The brush roller of a floor robot is driven from one end, and its owner takes it out for cleaning by tilting it off the drive. Design the output gear. z = 0 is the motor's face; the roller lies toward -z.

1. Idler: module 0.6, 36 teeth, 20 degrees, shift -0.3, 18 mm away. The output has 24 teeth, within z = 7.8 to 13.2.
2. Ball bearing 8 x 12 x 3.5 at z = 1.8 to 5.3. This gear locates against the inner ring's +z face.
3. A bronze bush, 3 mm bore, z = 11 to 15, stands in a boss 9 mm across. A hardened 3 x 12 mm pin is supplied to run in it.
4. The roller's square socket is 5.16 mm wide at z = -7.9 to -6.9, flares by 9 degrees toward the gear and ends at z = -11.5.
5. 0.044 N m in use, 0.1 N m peak, 1,250 rpm.
6. Fine dust. 60,000 a year.

At 1,250 rpm in dust I don't want plastic journals. The gear is acetal, but it turns in the ball bearing at one end and on the steel pin at the other.

The pin is pressed 8 mm deep into a 2.91 mm bore and stands out 4 mm into the bush. The bush's boss lies partly inside the gear, so the face has a 10 mm recess round the pin. This leaves 1.6 mm of plastic under the teeth, and the train stays short.

The bearing's seat is 7.98 mm, with a taper that leads it on. A cone above it ends against the inner ring only.

The drive is a 5 mm square. It keeps its full width as far as the socket grips it and then narrows by 9 degrees toward the tip, so the roller can tilt without jamming. At 0.1 N m the shear stress there is about 100 / 26 = 4 MPa. A 2 mm core from the tip thins the shaft.

The model, in FreeCAD:

```python
"""Roller gear. It runs in a ball bearing, and on a steel pin in the cover's bush. Its square is crowned, so that the roller can be tilted off it."""

import math
import FreeCAD as App
import Part
from FreeCAD import Vector

DRAFT = 0.6
THIN = 2.0
PLAY = 0.3
RUNNING = 0.2
LEAD_IN = 0.5
ROLLER_WHEEL = (0.6, 24, 0.3)
GEAR_Z = (2.8, 13.2)
LAST_GEAR_W = 5.4
PIN_Z = (1, 15)
AXLE_D = 8
CHAMBER_X = (-87, 78)
ROLLER_SQUARE = 5
SQUARE_WAIST = (72.6, 73.6)
SQUARE_CROWN = 9
BUSH, JOURNAL_PIN = (3, 6, 4), (3, 12)  # bore, outside, length; diameter, length
ROLLER_BEARING_W = 3.5
Z_ROLLER_BEARING = 1.8
GEARBOX_X = 80.5


def tan(angle):
    return math.tan(math.radians(angle))


def polar(radius, angle, z):
    return Vector(radius * math.cos(math.radians(angle)), radius * math.sin(math.radians(angle)), z)


def teeth(module, count, shift, z):
    """Involute teeth of 20 degrees, with backlash; the first lies on +x."""
    pitch = module * count / 2
    base, root, tip = pitch * math.cos(math.radians(20)), pitch + (shift - 1.25) * module, pitch + (shift + 1) * module
    thick = module * (math.pi / 2 + 2 * shift * tan(20) - 0.1)
    foot = base if base > root + 0.1 else root

    def involute(r):
        a = math.acos(min(base / r, 1))
        return math.degrees(math.tan(a) - a)

    def at(r, side, n):
        half = math.degrees(thick / 2 / pitch) + involute(pitch) - involute(r)
        return polar(r, 360 * n / count + side * half, z)

    edges = []
    flank = (foot, (foot + tip) / 2, tip)
    for k in range(count):
        if foot > root:
            edges.append(Part.LineSegment(at(root, -1, k), at(foot, -1, k)).toShape())
        edges.append(Part.Arc(*[at(r, -1, k) for r in flank]).toShape())
        edges.append(Part.LineSegment(at(tip, -1, k), at(tip, 1, k)).toShape())
        edges.append(Part.Arc(*[at(r, 1, k) for r in flank[::-1]]).toShape())
        if foot > root:
            edges.append(Part.LineSegment(at(foot, 1, k), at(root, 1, k)).toShape())
        edges.append(Part.LineSegment(at(root, 1, k), at(root, -1, k + 1)).toShape())
    return Part.Wire(edges)


def cylinder(d, z0, z1):
    return Part.makeCylinder(d / 2, z1 - z0, Vector(0, 0, z0))


def cone(r0, z0, r1, z1):
    """A cone from radius r0 at z0 up to r1 at z1."""
    return Part.makeCone(r0, r1, z1 - z0, Vector(0, 0, z0))


def square(h0, z0, h1, z1):
    """A square frustum from half width h0 at z0 up to h1 at z1."""
    wedge = Part.makeWedge(-h0, z0, -h0, -h1, -h1, h0, z1, h0, h1, h1)
    turn = App.Placement(Vector(0, 0, 0), App.Rotation(Vector(1, 0, 0), 90))
    return wedge.transformed(turn.toMatrix())


def bore(d, mouth, floor, lead_in=LEAD_IN):
    """A hole without draft, with a chamfer at its mouth."""
    return cylinder(d, floor, mouth).fuse(cone(d / 2, mouth - lead_in, d / 2 + lead_in, mouth))


ROLLER_SQUARE_Z = (CHAMBER_X[1] - GEARBOX_X - 7.7, CHAMBER_X[1] - GEARBOX_X - 0.7)
Z_COVER_BUSH = PIN_Z[1] - BUSH[2]
Z_GEAR_JOURNAL = PIN_Z[1] - RUNNING - JOURNAL_PIN[1]

z_teeth, (z_tip, z_square), z_waist = GEAR_Z[1] - LAST_GEAR_W, ROLLER_SQUARE_Z, SQUARE_WAIST[0] - GEARBOX_X
crown, z_face = (z_waist - z_tip - LEAD_IN) * tan(SQUARE_CROWN), Z_COVER_BUSH - RUNNING

gear = Part.Face(teeth(*ROLLER_WHEEL, z_teeth)).extrude(Vector(0, 0, LAST_GEAR_W))
gear = gear.cut(cylinder(BUSH[1] + 4, z_face - LEAD_IN, GEAR_Z[1]))

z_shoulder = Z_ROLLER_BEARING + ROLLER_BEARING_W
r_shoulder = (AXLE_D + 1.4) / 2
z_seat = Z_ROLLER_BEARING + ROLLER_BEARING_W / 2
r_seat = (AXLE_D - 0.02) / 2
half = ROLLER_SQUARE / 2
gear = gear.multiFuse([
    cylinder(BUSH[1] - 0.4, z_teeth, z_face),
    cone(r_shoulder - (z_teeth - z_shoulder) * tan(3), z_shoulder, r_shoulder, z_teeth),
    # the bearing's seat, and the taper that leads it on
    cylinder(2 * r_seat, z_seat, z_teeth),
    cone(r_seat - 0.05, Z_ROLLER_BEARING, r_seat, z_seat),
    cone(r_seat - 0.2, z_square, r_seat - 0.05, Z_ROLLER_BEARING),
    square(half, z_waist, half + 0.05, z_square),
    square(half - crown, z_tip + LEAD_IN, half, z_waist),
    square(half - crown - LEAD_IN, z_tip, half - crown, z_tip + LEAD_IN),
]).removeSplitter()

gear = gear.cut(bore(JOURNAL_PIN[0] - 0.09, z_face, Z_GEAR_JOURNAL, PLAY))
z_core = Z_GEAR_JOURNAL - THIN
gear = gear.cut(cone(1, z_tip, 1 - (z_core - z_tip) * tan(DRAFT), z_core))

result = gear.removeSplitter()
Part.show(result)
```
